- Floor of an instrument's sample chamber, where spilled liquid stays until wiped up with 70% ethanol.
- Chamber: 130 mm wide, 523.8 mm long. Datum: front wall's inner face and the width's middle; left and right seen from the front.
- Supports: six posts tapped M4, 48 mm left and right, at 14, 229 and 504 mm.
- A 3 mm closed-cell foam sheet, bonded underneath, seals against all four walls.
- A sample holder stands on three feet with 4 mm spigots, 1.8 mm long: 44.5 mm left and 49.5 mm right at 46 mm, and 2.5 mm right at 160 mm. The first sets its position. One M4 hand screw pulls it down, 2.5 mm right at 112 mm; 4.2 mm is free under the holder.
- Drain sleeve: 10 mm across, 2.5 mm right at 227 mm.
- Load: a hand's 50 N anywhere.
- 2,000 a year.

The floor should be easy to wipe, so it is one flat sheet without folds, and the foam below does the sealing. It is laser-cut from 2 mm DC01 steel and powder-coated. At 128.8 x 522 mm it drops in with 0.6 to 1 mm on every side.

The longest span between posts is 275 mm. Under 50 N a strip of this width sags 50 x 275³ / (48 x 210,000 x 86) = 1.2 mm. Sheet of 1.2 mm would sag 5.6 mm and drag the seal down the walls. The 2 mm also hides the 1.8 mm spigots, which would otherwise press into the foam.

Only one spigot hole is close, at 4.3 mm. The other two are 4.8 mm, so small errors in spacing can't jam the holder.

The hand screw goes into a standoff pressed into the sheet. It rises 4 mm above the floor, 0.2 mm short of the holder, so the screw pulls the holder onto its feet.

CAD program (OpenSCAD, mm):

```openscad
// Well floor. Its top is z = 0, and x runs to the left from the width's middle.
// y runs toward the front, where the front wall's inner face is y = 529.

$fn = 96;

DEPTH = 567;
HEIGHT = 196;
TOP = 185;
NOSE_R = 25;
NOSE_Z = TOP - NOSE_R;
SEAM = DEPTH - (HEIGHT - NOSE_Z);  // the front wall's outer face
MID_Y = SEAM / 2;
WELL_X = 112.5;
WELL_HALF = 65;
THICK = 2;
FLOOR_SCREWS = [for (u = [-48, 48], y = [25, 300, SEAM - 16]) [u, y]];
DRAIN_U = -2.5;
DRAIN_Y = 302;
DRAIN_D = 10;
CLEAR_M4 = 4.5;
STANDOFF_M4_HOLE = 7.1;
SHEET_PLAY = 0.6;
STAGE_FEET = [[157, 483], [63, 483], [110, 369]];
STAGE_FEET_D = [4.3, 4.8, 4.8];  // the first locates, the others give room
STAGE_SCREW = [110, 417];
CORNER_R = 2;

// Round holes in the sheet's outline.
module holes(points, d) {
    for (p = points)
        translate(p) circle(d = d);
}

module rounded_rectangle(size, r) {
    offset(r = r)
        square([size[0] - 2 * r, size[1] - 2 * r], center = true);
}

translate([0, 0, -THICK])
linear_extrude(THICK)
difference() {
    translate([0, MID_Y + 1.5])
        rounded_rectangle([2 * (WELL_HALF - SHEET_PLAY), SEAM - 9], CORNER_R);

    holes(FLOOR_SCREWS, CLEAR_M4);
    for (i = [0 : len(STAGE_FEET) - 1])
        holes([STAGE_FEET[i] - [WELL_X, 0]], STAGE_FEET_D[i]);
    holes([STAGE_SCREW - [WELL_X, 0]], STANDOFF_M4_HOLE);
    holes([[DRAIN_U, DRAIN_Y]], DRAIN_D + 0.3);
}
```
